We need a side door for a machine cabinet, so that the controls can be reached. The frame opening is 870 mm wide and 324 mm high, and the door's outer face lies flush with the frame.

It hangs at the rear edge on two weld-on lift-off hinges, 60 mm high and 200 mm apart about mid-height. At the front edge a strike stands 15 mm behind the outer face, and the door must come to rest on it. A bought lock with a 19 mm barrel sits at mid-height, 45 mm from the opening's front edge.

The door swings 180 degrees and is opened by hand. It is coated, and works in a dry factory. The cabinet also holds 230 V gear, so the door has an earth wire of its own. This goes on an M5 stud on the door's inside, 60 mm from the opening's rear edge and 56 mm below mid-height. Yearly need: 20.

A flat sheet of this length would flap, so all four edges are folded into a rim. The rim is 15 mm deep, which brings it just onto the strike and makes it the door's stop as well.

DC01 of 1.5 mm folds cleanly and takes the hinge welds. The door measures 864 × 318 mm, which leaves 3 mm all round for coating and hinge play. It weighs about 3.6 kg. Hung on hinges 200 mm apart, that pulls each with 3.6 × 9.81 × 432 / 200 = 76 N.

The rims stop short of the corners, so the four folds do not collide and no corner has to be welded. The lock's hole is 19.3 mm, 42 mm in from the door's front edge, and is cut by laser with the outline.

The earth stud is a bought M5 × 8 weld stud, which the program leaves out. It is welded on before coating, 57 mm in from the door's rear edge, and kept bare of paint.

The part in FreeCAD (millimetres):

```python
"""Door, about the middle of its outer face: x runs to the front edge, y up and z into the cabinet."""

import math
import FreeCAD as App
import Part
from FreeCAD import Vector

DECK_T = 12
DECK_Z = 500
DECK_D = 950
TUBE = 40
FRAME_Z = 84
FRAME_TOP = DECK_Z - DECK_T
BAY_D = DECK_D - 2 * TUBE
BAY_H = FRAME_TOP - FRAME_Z - 2 * TUBE
SKIN = 1.5
DOOR_GAP = 3
DOOR_RIM = 15
LOCK_IN = 42
LOCK_D = 19
DOOR_W, DOOR_H = BAY_D - 2 * DOOR_GAP, BAY_H - 2 * DOOR_GAP


def pair(span, middle=0):
    return middle - span / 2, middle + span / 2


def oblong(us, vs):
    return [Vector(us[0], vs[0], 0), Vector(us[1], vs[0], 0), Vector(us[1], vs[1], 0), Vector(us[0], vs[1], 0)]


def flange(a, b, t, height):
    """Folds a leg up from the edge a to b of a sheet on z = 0, which lies to the left of that edge; inside radius t."""
    along = b - a
    out = Vector(along.y, -along.x, 0)
    out.normalize()

    def at(u, v):
        return a + out * u + Vector(0, 0, v)

    c = math.sqrt(0.5)
    section = Part.Wire([
        Part.Arc(at(0, 0), at(2 * t * c, 2 * t * (1 - c)), at(2 * t, 2 * t)).toShape(),
        Part.LineSegment(at(2 * t, 2 * t), at(2 * t, height)).toShape(),
        Part.LineSegment(at(2 * t, height), at(t, height)).toShape(),
        Part.LineSegment(at(t, height), at(t, 2 * t)).toShape(),
        Part.Arc(at(t, 2 * t), at(t * c, t * (2 - c)), at(0, t)).toShape(),
        Part.LineSegment(at(0, t), at(0, 0)).toShape(),
    ])
    return Part.Face(section).extrude(along)


face = oblong(pair(DOOR_W - 4 * SKIN), pair(DOOR_H - 4 * SKIN))
sheet = Part.Face(Part.makePolygon(face + face[:1])).extrude(Vector(0, 0, SKIN))
flanges = [flange(a, b, SKIN, DOOR_RIM) for a, b in zip(face, face[1:] + face[:1])]
part = sheet.multiFuse(flanges).removeSplitter()
part = part.cut(Part.makeCylinder((LOCK_D + 0.3) / 2, SKIN, Vector(DOOR_W / 2 - LOCK_IN, 0, 0)))

result = part
Part.show(result)
```
